This part closes the dry motor housing of a robotic pool cleaner against 4 m of water. From the pump's axis (x forward, y left, mm) and the sealing face (heights up), the box's rim runs from x −37.5 to 82 and y −129 to 99, with 25 corners, an O-ring and 16 screws. Below hang the pump motor (face at −7, spigot 25, screws at y ±39, 8 shaft with seals 20 × 7 and 22 × 7, and over them a 28 slinger at heights 13.6 to 15.6) and a servo (output at x 65, ears at 15.5, holes at x 60 and 70, y −14.7 and 34.9), whose 10 shaft leaves upward through a 22 × 7 seal. A 16 thread supply socket sits at (34, 80). The wheel drive's gearmotor hangs on an upright 2 mm bracket at y −108 to −106; the cover keeps down its top edge, which runs from x 28 to 71 at height −4.25. Above stand the pump's casing, at height 18 on (±31, ±51.5), with its 74 inlet facing down and out of a finger's reach, and a float with 8 holes at (66, −45) and (66, −85), underside at 22. 30,000 a year.

Two motors, three seals and the pump's casing all take their places from this plate, so I make it one moulding in glass-filled polypropylene, with every feature drawn vertically.

Over 119.5 × 228 mm, 4 m of water press with about 1,060 N. The plate is 3.2 mm thick and has cross ribs 12 mm high. A further rib, 9 mm high, follows the O-ring and keeps the edge from bowing between screws; it is open at the rear, where water flows to the pump.

The servo's ears lie above the plate. A turret with 3 mm walls therefore rises over it, and its roof holds the steering shaft's plain bearing and seal. The pump's two seals sit one behind the other in a central boss.

Round the pump's inlet stand 24 fins, less than 9 mm apart at their inner edges, which let water in and keep fingers out. Two crossed-rib pegs hold the float on their shoulders. At the socket the wall is thinned to 2.5 mm.

The part in build123d (millimetres):

```python
"""Motor cover, in the robot's coordinates: the pump's axis stands at x 64, y 0, and the sealing face lies at z 119."""

import math
from build123d import *

DRAFT = 1.0
PIN_DRAFT = 0.6
PILOT = 3.3
BOSS = 8.6
PILOT_S, BOSS_S, CLEAR_S = 2.3, 6.4, 3.3  # for ST2.9
PITCH = 10.55  # of the robot's track; the track, wheel and gear sizes from here to DRIVE_Z only give the height of the gearmotor's shaft
FRONT_TEETH = 40
REAR_TEETH = 21
BAND, LUG = 3.2, 3.6
FRONT_PITCH_R, REAR_PITCH_R = (n * PITCH / math.tau for n in (FRONT_TEETH, REAR_TEETH))
FRONT_R = FRONT_PITCH_R - BAND / 2
FRONT_Z = FRONT_R + BAND + LUG
MODULE = 2.5
RING_TEETH = 43
PINION_TEETH = 12
MESH = MODULE * (RING_TEETH - PINION_TEETH) / 2
DRIVE_ANGLE = 141
DRIVE_Z = FRONT_Z + MESH * math.sin(math.radians(DRIVE_ANGLE))
NOSE_FLOAT_Z = (141, 226)
FLOAT_PEGS, FLOAT_PEG = [(130, -45), (130, -85)], (8, 24)  # across and long
BOX = (26.5, 146, -129, 99, 25)
BOX_TOP = 119
BOX_WALL = 3
BOX_FLANGE = 9.8
COVER_T = 3.2
BOX_SCREWS, BOX_SCREW_OUT = ((63, 96), (-82, -37, 7, 52)), 5.8  # and one at each corner
BOX_RIB = (2.4, 12)
COVER_RIBS = (-104, -66, 0)
INNER_RIB = 59.8
EDGE_RIB = (9, 48)  # on the cover, over the O-ring: its height, and half the gap that lets the water to the pump
SEAL_T = 7
PUMP_SEAL = 22
INNER_SEAL = 20
PUMP_SEAL_Z = 117.5
SLINGER = (28, 2)
PUMP_BOSS = PUMP_SEAL_Z + 2 * SEAL_T + 0.5
SOCKET_PANEL = 2.5
SUPPLY_SOCKET = ((98, 80), 16, 20, 4, 15, 12, 9, 19)
PUMP_X = 64
PUMP_FACE = 112
PUMP_EARS = 39
GEAR_FACE = 106
BRACKET_T = 2
BRACKET_HALF = 18
THROAT_Z = 137
GUARD_FINS = 24
THROAT_SCREWS = [(PUMP_X + a * 31, b * 51.5) for a in (1, -1) for b in (1, -1)]
STEER_X, SERVO_EARS = 129, 134.5  # the shaft's axis; height of the underside of the servo's ears
SERVO_EAR = (7.05, 2.5)
SERVO_HOLES = [(s * 5, y) for y in (-14.65, 34.85) for s in (1, -1)]  # 49.5 x 10, as on every standard servo
TURRET, TURRET_ROOF = (117.4, 142.8, -18, 38.2, 3), 150.5  # inside
STEER_D = 10
STEER_SEAL = 22
STEER_SEAL_Z = TURRET_ROOF + BOX_WALL
SIDE = Plane((0, 0, 0), x_dir=(1, 0, 0), z_dir=(0, -1, 0))  # sketch in x, z; depth runs toward -y
SIDES = (1, -1)


def tan(degrees):
    return math.tan(math.radians(degrees))


def polar(radius, degrees, about=(0, 0)):
    return about[0] + radius * math.cos(math.radians(degrees)), about[1] + radius * math.sin(math.radians(degrees))


def rect(x0, x1, y0, y1, radius=0):
    return [(x0, y0, radius), (x1, y0, radius), (x1, y1, radius), (x0, y1, radius)]


def outline(corners, inset=0.0):
    """A closed wire through corners (x, y) or (x, y, radius), moved inward by inset. A function of the inset may stand for the corners."""
    if callable(corners):
        return corners(inset)
    points = [Vector(c[0], c[1]) for c in corners]
    way = math.copysign(1, sum(a.cross(b).Z for a, b in zip(points, points[1:] + points[:1])))
    runs = []
    for k, (p, corner) in enumerate(zip(points, corners)):
        a, b = (p - points[k - 1]).normalized(), (points[(k + 1) % len(points)] - p).normalized()
        left_a, left_b = Vector(-a.Y, a.X), Vector(-b.Y, b.X)
        p = p + (left_a + left_b) * (way * inset / (1 + a.dot(b)))
        if len(corner) > 2 and corner[2]:
            turn = math.atan2(a.cross(b).Z, a.dot(b))
            radius = max(corner[2] - inset * way * math.copysign(1, turn), 0.3)
            back = radius * math.tan(abs(turn) / 2)
            runs.append([p - a * back, p + (b - a).normalized() * (radius / math.cos(turn / 2) - radius), p + b * back])
        else:
            runs.append([p])
    edges = []
    for run, following in zip(runs, runs[1:] + runs[:1]):
        edges += [Edge.make_three_point_arc(*run)] if len(run) > 1 else []
        edges.append(Edge.make_line(run[-1], following[0]))
    return Wire(edges)


def prism(corners, start, end, draft=DRAFT, inset=0.0, on=Plane.XY):
    """An outline extruded from depth start to end; it narrows by draft on the way."""
    first = outline(corners, inset).moved(on.offset(start).location)
    if not draft:
        return Solid.extrude(Face(first), on.z_dir * (end - start))
    last = outline(corners, inset + abs(end - start) * tan(draft)).moved(on.offset(end).location)
    if any(e.geom_type != GeomType.LINE for e in first.edges()):
        return Solid.make_loft([first, last], ruled=True)
    sides = [Face(Wire.make_polygon([a @ 0, a @ 1, b @ 1, b @ 0])) for a, b in zip(first.edges(), last.edges())]
    return Solid(Shell([Face(first), *sides, Face(last)]))


def across(corners, inset=0.0, half=260):
    """A side outline (x, z) taken right across the robot."""
    return prism(corners, -half, half, 0, inset, SIDE)


def peg(d, at, start, end, draft=DRAFT, on=Plane.XY):
    """A round boss or core pin at (x, y), d across at depth start, narrowing toward end."""
    base = Plane(on.from_local_coords((*at, start)), x_dir=on.x_dir, z_dir=on.z_dir * math.copysign(1, end - start))
    length = abs(end - start)
    return Solid.make_cone(d / 2, d / 2 - length * tan(draft), length, base) if draft else Solid.make_cylinder(d / 2, length, base)


def boss(at, seat, root, d=BOSS, pilot=PILOT):
    """A screw boss with its pilot hole, from its seat back to its root."""
    return less(peg(d, at, seat, root, -DRAFT), peg(pilot, at, seat, root, PIN_DRAFT))


def turned(corners):
    """A section (radius, z), or (radius, z, corner radius), revolved about z."""
    return Solid.revolve(Face(outline(corners).moved(SIDE.location)), 360, Axis.Z)


def common(first, *others):
    """What the solids share."""
    for other in others:
        first = Compound(first.intersect(other).solids())
    return first


def less(first, *others):
    return Compound(first.cut(*others).solids())


def fused(first, *others):
    return Compound(first.fuse(*others).solids())


def spun(solid, angles):
    return [solid.rotate(Axis.Z, a) for a in angles]


def box_screws():
    x0, x1, y0, y1, r = BOX
    corners = [polar(r + BOX_SCREW_OUT, 45 + 90 * k, at) for k, at in enumerate(((x1 - r, y1 - r), (x0 + r, y1 - r), (x0 + r, y0 + r), (x1 - r, y0 + r)))]
    return corners + [(x, y) for x in BOX_SCREWS[0] for y in (y0 - BOX_SCREW_OUT, y1 + BOX_SCREW_OUT)] + [(x, y) for y in BOX_SCREWS[1] for x in (x0 - BOX_SCREW_OUT, x1 + BOX_SCREW_OUT)]


def box_rib(y, root, tip, start=BOX[0], end=BOX[1]):
    return prism(rect(start, end, y - BOX_RIB[0] / 2, y + BOX_RIB[0] / 2), root, tip)


def float_peg():
    """A cross of ribs: the nose float is pushed onto it, down to its shoulders."""
    foot, (d, length), low = BOX_TOP + COVER_T, FLOAT_PEG, NOSE_FLOAT_Z[0]
    half = [(d / 2 + 3.5, foot), (d / 2 + 3, low), (d / 2 + 0.4, low), (d / 2 + 0.1, low + length - 3), (d / 2 - 1.2, low + length)]
    rib = common(across([*half, *((-x, z) for x, z in half[::-1])]), prism(rect(-d - 2, d + 2, -1.2, 1.2), foot, low + length, 0.5))
    return fused(*spun(rib, (45, 135)))


top, step, ears = BOX_TOP + COVER_T, PUMP_SEAL_Z + SEAL_T, [(PUMP_X, s * PUMP_EARS) for s in SIDES]
(socket, thread, *_, flats), mouth = SUPPLY_SOCKET, STEER_SEAL_Z + SEAL_T
with BuildPart() as cover:
    add(prism(rect(*BOX), BOX_TOP, top, 1, -BOX_FLANGE))
    add([peg(30, (PUMP_X, 0), BOX_TOP, PUMP_FACE), peg(PUMP_SEAL + 6, (PUMP_X, 0), top, PUMP_BOSS)])
    add(less(prism(rect(*BOX), top, top + EDGE_RIB[0], 1, -1.2), prism(rect(*BOX), top, top + EDGE_RIB[0], -1, 1.2), prism(rect(0, PUMP_X, -EDGE_RIB[1], EDGE_RIB[1]), top, THROAT_Z, -DRAFT)))
    add([*(peg(BOSS, at, BOX_TOP, PUMP_FACE) for at in ears), *(peg(BOSS, at, top, top + 5) for at in ears), *(boss(at, THROAT_Z, top, BOSS_S, PILOT_S) for at in THROAT_SCREWS)])
    add(less(Compound([box_rib(y, top, top + BOX_RIB[1], BOX[0] - 1, BOX[1] + 1) for y in COVER_RIBS]), peg(PUMP_SEAL + 4, (PUMP_X, 0), top, THROAT_Z, -DRAFT), peg(SLINGER[0] + 3, (PUMP_X, 0), PUMP_BOSS, THROAT_Z, -DRAFT)))
    add([box_rib(INNER_RIB, BOX_TOP, BOX_TOP - BOX_RIB[1], BOX[0] + 4.5, BOX[1] - 4.5), box_rib(-GEAR_FACE - BRACKET_T, BOX_TOP, DRIVE_Z + BRACKET_HALF + 0.2, 100, 130)])  # the second holds the bracket down
    add([fin.moved(Pos(PUMP_X, 0)) for fin in spun(prism(rect(37.3, 41.3, -1, 1), top, THROAT_Z - 0.2), range(0, 360, 360 // GUARD_FINS))])  # they keep fingers from the impeller
    seats = [(0, PUMP_FACE), (12.6, PUMP_FACE), (12.55, PUMP_SEAL_Z - 2.2), (6, PUMP_SEAL_Z - 2.2), (6, PUMP_SEAL_Z), (INNER_SEAL / 2, PUMP_SEAL_Z), (INNER_SEAL / 2, step - 0.6), (INNER_SEAL / 2 + 0.3, step),
             (PUMP_SEAL / 2, step), (PUMP_SEAL / 2, PUMP_BOSS - 0.6), (PUMP_SEAL / 2 + 0.4, PUMP_BOSS), (0, PUMP_BOSS)]  # the motor's spigot, 8 x 20 x 7 and 8 x 22 x 7 seals
    add([turned(seats).moved(Pos(PUMP_X, 0)), *(peg(PILOT, at, PUMP_FACE, top + 2.4, PIN_DRAFT) for at in ears)], mode=Mode.SUBTRACT)
    add([peg(thread + 0.3, socket, BOX_TOP, top), peg(flats + 5, socket, BOX_TOP, top - SOCKET_PANEL)], mode=Mode.SUBTRACT)
    add([prism(rect(*TURRET), BOX_TOP, STEER_SEAL_Z, inset=-BOX_WALL), peg(STEER_SEAL + 5.4, (STEER_X, 0), STEER_SEAL_Z, mouth)])
    add(prism(rect(*TURRET), BOX_TOP, TURRET_ROOF), mode=Mode.SUBTRACT)
    add([peg(BOSS_S + 0.6, (STEER_X + x, y), SERVO_EARS + SERVO_EAR[1], TURRET_ROOF, -DRAFT) for x, y in SERVO_HOLES])
    add([peg(PILOT_S, (STEER_X + x, y), SERVO_EARS + SERVO_EAR[1], TURRET_ROOF - 1, PIN_DRAFT) for x, y in SERVO_HOLES], mode=Mode.SUBTRACT)
    bore, seat = (STEER_D + 0.2) / 2, STEER_SEAL / 2
    seats = [(0, TURRET_ROOF), (bore + 0.3, TURRET_ROOF), (bore, TURRET_ROOF + 0.4), (bore, STEER_SEAL_Z), (seat, STEER_SEAL_Z), (seat, mouth - 0.6), (seat + 0.4, mouth), (0, mouth)]  # the steering shaft's bearing, 10 x 22 x 7 seal
    add(turned(seats).moved(Pos(STEER_X, 0)), mode=Mode.SUBTRACT)
    add([float_peg().moved(Pos(*at)) for at in FLOAT_PEGS])
    add([peg(CLEAR_S, at, BOX_TOP, top, 0) for at in box_screws()], mode=Mode.SUBTRACT)

result = cover.part
```
